Two seams of a small servo case need a seal against dust and splashes. Each servo takes two identical seals, so 6,000 a year.

Take the centre of the case as datum. The faces of a seam meet on a band, 40 x 20 mm outside, round an opening with round ends of 8.5 mm radius, centred 10 mm to either side of the datum. Solid lands in the four corners hold the faces 0.3 mm apart. Each land begins at a 45 degree line, 10.05 mm from the nearer end centre, and the seal must not get between a land and its opposite face. Each land has a 2.2 mm hole for an M2 screw, 11.03 mm from the nearer end centre.

The middle part of the case, which has a face in both seams, departs from this band. At the lead's end its opening is squared out to a flat 9 mm wide, 18.5 mm from the datum, with corners of 0.6 mm radius. In the lower seam that end also has a notch 6.4 mm wide, filled about level by a rubber strain relief. In the upper seam a motor of 17 mm diameter fills the other end of the opening, whose mouth is widened there to 8.73 mm radius. The middle part is slid over the motor with the upper seal already on it.

The screws that close the case bear on the lands, so the seal should need little force. It is laid by hand on one face before the case is closed, and must stay there while the parts are brought together.

A 0.3 mm gap with little clamping force suits soft closed-cell foam: it springs back to fill the seam and does not soak up water. I take it 0.5 mm thick, so the lands squeeze it by 40%.

The shape follows the faces. At the corners it is cut off at 45 degrees, 9.7 mm from the end centres. A cut at 10 mm leaves only 0.05 mm to the lands. That is too little for die-cut foam laid by hand: it gets under a land, and it overlaps the screw holes by 0.07 mm. The ends of the seal's opening have 8.8 mm radius, because the 8.5 mm of the case leaves nothing at all to the motor, which can then drag the foam off its face. Laid flush with the outside of the case, the seal has 0.35 mm to the lands and 0.3 mm to the motor. The band is 1.2 mm wide along the sides and 0.9 mm at the corners; where the opening of the case is squared out, 0.75 mm of it bears. Rounding the outer corners to 1 mm gives the steel rule of the die a bend it can follow.

Such a thin band would stretch and curl if handled loose. It is therefore self-adhesive and kiss-cut, so that it stays on its liner until it is laid. The outline is symmetrical both ways, so either end can face forward.

The part in build123d (millimetres):

```python
"""Gasket. Self-adhesive closed-cell foam, 1.2 wide along the sides, which is laid from its liner.
The origin is one end centre, 10 mm from the centre of the case toward +x; z = 0 is the underside."""

from math import acos, atan2, cos, hypot, sin
from build123d import *

CASE_W = 20
GASKET_T = 0.5
GASKET_CORNER_R = 1
GASKET_CUT = 9.7  # from an end centre to the cut across a corner; the lands begin at 10.05
BAY_R = 8.5
GASKET_PLAY = 0.3  # keeps the foam clear of the motor, which fills the bay's end
STAGES = [(0.3, 10, 50, 0.03), (0.3, 12, 48, 0.02), (0.4, 10, 35, 0.01), (0.5, 10, 34, 0.01)]
MIDDLE_X = -STAGES[3][0] * (STAGES[3][1] + STAGES[3][2]) / 2
MOTOR_X = MIDDLE_X - STAGES[0][0] * (STAGES[0][1] + STAGES[0][2]) / 2  # the other end centre, which the servo's gear sizes (STAGES) put 20 mm from the origin


def outline(half):
    """A face that is symmetric about y = 0, from the corners (x, y, radius) of its half."""
    corners = half + [(x, -y, r) for x, y, r in reversed(half) if y]
    with BuildSketch() as sketch:
        Polygon(*[(x, y) for x, y, _ in reversed(corners)], align=None)
        for x, y, r in corners:
            if r:
                fillet(sketch.vertices().sort_by_distance((x, y, 0))[0], r)
    return sketch.sketch


def round_hull(circles):
    """The face inside a band stretched round circles (x, y, radius), listed anticlockwise."""
    spans = []
    for (x0, y0, r0), (x1, y1, r1) in zip(circles, circles[1:] + circles[:1]):
        out = atan2(y1 - y0, x1 - x0) - acos((r0 - r1) / hypot(x1 - x0, y1 - y0))
        spans.append(((x0 + r0 * cos(out), y0 + r0 * sin(out)), (x1 + r1 * cos(out), y1 + r1 * sin(out))))
    with BuildSketch() as sketch:
        with BuildLine():
            for (start, end), (onward, _) in zip(spans, spans[1:] + spans[:1]):
                side = Line(start, end)
                TangentArc(end, onward, tangent=side % 1)
        make_face()
    return sketch.sketch


def stadium(radius):
    """A round-ended face about the two end centres."""
    return round_hull([(MOTOR_X, 0, radius), (0, 0, radius)])


def mitred(inset, diagonal, radius):
    """Half of the case's outline, drawn in by inset, with its corners cut off at 45 degrees at a distance from the end centres."""
    half = CASE_W / 2 - inset
    side = diagonal * 2 ** 0.5 - half
    return [(MOTOR_X - half, side, radius), (MOTOR_X - side, half, radius), (side, half, radius), (half, side, radius)]


def gasket_corners():
    return mitred(0, GASKET_CUT, GASKET_CORNER_R)


with BuildPart() as gasket:
    extrude(outline(gasket_corners()), GASKET_T)
    extrude(stadium(BAY_R + GASKET_PLAY), GASKET_T, mode=Mode.SUBTRACT)

result = gasket.part
```
